Two parallel rails rest in open seats on a cross member, and something has to stop them lifting out when a leg pushes one of them up with 0.6 N, 20 times a second. Seen along the rails, with their top edges as z = 0 and y measured outward from the robot's centreline, they are 1.1 mm thick, 4.5 mm deep and centred on y = 15 and 21.2; between them the cross member offers a flat face up to z = -1, while a fixed beam beyond y = 22.3 and a deck above z = 3.5 must not be touched. The robot is glued together by hand, and 80 are needed a year.

The keeper has to hold down both rails and fasten to the only free face, between them. A T-shaped piece of 1 mm card does both, laser-cut and glued flat on the cross member.

The stem is 5.0 mm wide in a 5.1 mm gap, so it also spaces the rails. It is 4.5 mm deep, and 3.5 mm of that laps the cross member. The glued area is 17.5 mm², and 0.6 N puts a mean shear of only 0.03 MPa on it. The push acts 3.1 mm to one side of that area's middle, and the 1.9 N mm by which it turns the keeper brings the worst corner to 0.13 MPa, which is still little for glued card.

The head is 1.5 mm high and lies on both rails' top edges. It spans 7.3 mm, from the inner face of one rail to the outer face of the other, and so covers their full thickness without reaching the fixed beam. The load acts only 0.6 mm outside the stem, so the head hardly bends.

CAD program (OpenSCAD, mm):

```openscad
// Rail keeper. Lapped on a cross beam, between two rails; its head holds both down in their seats. Here x runs outward from the robot's centreline and y runs up, with the rails' top edges on y = 0.

$fn = 96;

PLY = 0.5;  // black card, one ply on each side of the film
FILM = 0.1;  // polyester, right through each laminate
LAMINATE = 2 * PLY + FILM;
CARD = 1.0;  // members that carry no hinge
SLOT = 1.2;  // takes a card or a laminate, with glue
// the middle of each rail's thickness, from the centreline
OUTER_RAIL = 15;
INNER_RAIL = 21.2;
RAIL_DEPTH = 4.5;
HORN_WIDTH = 1.5;

// A rectangle between these limits.
module patch(x0, x1, y0, y1) {
    translate([min(x0, x1), min(y0, y1)])
        square([abs(x1 - x0), abs(y1 - y0)]);
}

module keeper() {
    linear_extrude(height = CARD)
        union() {
            patch(OUTER_RAIL - LAMINATE / 2, INNER_RAIL + LAMINATE / 2, 0, HORN_WIDTH);
            patch(OUTER_RAIL + SLOT / 2, INNER_RAIL - SLOT / 2, 0, -RAIL_DEPTH);
        }
}

keeper();
```
